Between the cylinder and the open finger slot of a small air gripper, this part guides the moving rod and keeps the air in. Heights are from its lower face. It slips into a 14 H7 bore from below and meets a shoulder at 25 mm; an M3 screw comes in from the side at 8 mm to keep it there. A 9.97 mm stem, 8.7 mm across its flats and split by a 4.4 mm slot from 15.5 mm above its lower end, slides in it. The stem's lower end moves between 4.8 and 21.7 mm, and a 5.96 mm rod continues downward. Up to 385 N pushes the stem sideways, 3.8 mm above the top, when the gripper is closed. A guide ring on the piston, then 21.6 mm below the lower face, holds the rod's other end, so this part takes up to 490 N. Air at 0.7 MPa stands below, and a rubber stop 12 mm across strikes the lower face. O-rings 6 x 1.5 and 11 x 1.5 are available, and 1,000 parts are needed yearly.

The steel stem slides under side load with little grease, so I choose phosphor bronze. I turn it from 15 mm bar, with the outside and the guide bore in one chucking to keep them on one axis.

The guide is a 10 mm bore, 21 mm deep. Closed, 490 N over 20 x 8.7 mm, less the stem's slot, is a mean of 3.2 MPa, with several times that at the upper edge. The lower 4 mm are a floor with a 6.2 mm hole, so the rod touches only its seal.

Both seal grooves lie in that floor at the same height. The inner one, 8.5 mm across, squeezes its O-ring by 15 per cent. The outer one is 1.2 mm deep and squeezes by 20. A shallow groove at 8 mm takes the point of the screw. It is above the outer seal, so the screw's hole can't leak cylinder air.

The part in CadQuery (millimetres):

```python
"""Rod bush."""

import cadquery as cq

LEAD = 0.3  # lead-in at mouths and ends
GROOVE_W, GROOVE_DEPTH = 2, 1.2  # groove width of both O-rings; depth of the outer groove, which squeezes its ring 20%
BUSH_D, BUSH_L, BUSH_PLAY = 14, 25, 0.02  # its top bears on the shoulder at the end of its seat
STEM_D, BUSH_FLOOR, ROD_HOLE_D = 10, 4, 6.2  # the stem runs in it; the rod is clear, and only the seal touches that
GLAND_D, GLAND_Z = 8.5, 1  # for an O-ring 6 x 1.5, squeezed 15%; the outer seal lies at the same height
KEEP_Z, KEEP_W, KEEP_D = 8, 3.2, 12.8  # groove for the screw that keeps the bush in, on the vented side of its seal

bush = (
    cq.Workplane("XY")
    .circle((BUSH_D - BUSH_PLAY) / 2)
    .extrude(BUSH_L)
    .edges("%CIRCLE")
    .chamfer(LEAD)
    .faces(">Z")
    .workplane(origin=(0, 0, 0))
    .cskHole(STEM_D, STEM_D + 2 * LEAD, 90, BUSH_L - BUSH_FLOOR)
    .faces("<Z")
    .workplane(origin=(0, 0, 0))
    .cskHole(ROD_HOLE_D, ROD_HOLE_D + 2 * LEAD, 90, BUSH_FLOOR)
)

# Grooves for the rod seal, the outer seal and the screw
rod_gland = cq.Workplane("XY", origin=(0, 0, GLAND_Z)).circle(GLAND_D / 2).extrude(GROOVE_W)
outer_groove = (
    cq.Workplane("XY", origin=(0, 0, GLAND_Z))
    .circle(BUSH_D / 2)
    .circle(BUSH_D / 2 - GROOVE_DEPTH)
    .extrude(GROOVE_W)
)
keep_groove = (
    cq.Workplane("XY", origin=(0, 0, KEEP_Z - KEEP_W / 2))
    .circle(BUSH_D / 2)
    .circle(KEEP_D / 2)
    .extrude(KEEP_W)
)

result = bush.cut(rod_gland).cut(outer_groove).cut(keep_groove)
```
